A two-wheeled combat robot of 1.35 kg rests its front on two sliding feet. We need four of these feet a year.
- Each carries about 2 N and slides in every direction on plywood.
- The floor has seams up to 2 mm high. The robot must ride over them from any side; its wheels can push with about 7 N.
- The foot hangs under a plate 3 mm thick, whose underside is 11 mm above the floor.
- An M3 x 10 countersunk screw comes down through the plate on the foot's axis, with its head flush in the top face.
- Foam surrounds the foot and leaves it a round hole of 19 mm.

Since seams can come from any side, the foot is round, and it is turned from acetal rod, which slides well on wood and needs no grease.

It is 11 mm high to fill the space under the plate, and 18 mm across, which leaves 0.5 mm to the foam. The sole is 6 mm across. From there a cone rises 3 mm to the full diameter, at 27 degrees. A 2 mm seam therefore always meets the slope and never the upright side. With a friction of 0.25, climbing takes about 0.9 times the foot's load, or roughly 2 N a foot, and the wheels have 7 N.

An M3 thread runs right through the middle. The screw reaches 7 mm into it and ends 4 mm above the floor, so the foot can wear a good deal before the screw touches. The cone sets the limit sooner: after 1 mm of wear only 2 mm of its height is left, and beyond that a 2 mm seam would meet the upright side. Change the foot when it has worn down by 1 mm, to 10 mm high.

The part in CadQuery (millimetres):

```python
"""Skid."""

import cadquery as cq

BASE_TOP = 14
BASE_T = 3
SKID_D = 18
SKID_SOLE = (6, 3)  # diameter, and the height of the cone round it, which climbs a floor seam at 27 degrees
SKID_H = BASE_TOP - BASE_T

skid = (
    cq.Workplane("XZ")
    .polyline([(0, 0), (SKID_SOLE[0] / 2, 0), (SKID_D / 2, SKID_SOLE[1]), (SKID_D / 2, SKID_H), (0, SKID_H)])
    .close()
    .revolve(360, (0, 0), (0, 1))
    .faces(">Z")
    .workplane(origin=(0, 0, SKID_H))
    .hole(3)  # tapped M3
)

result = skid
```
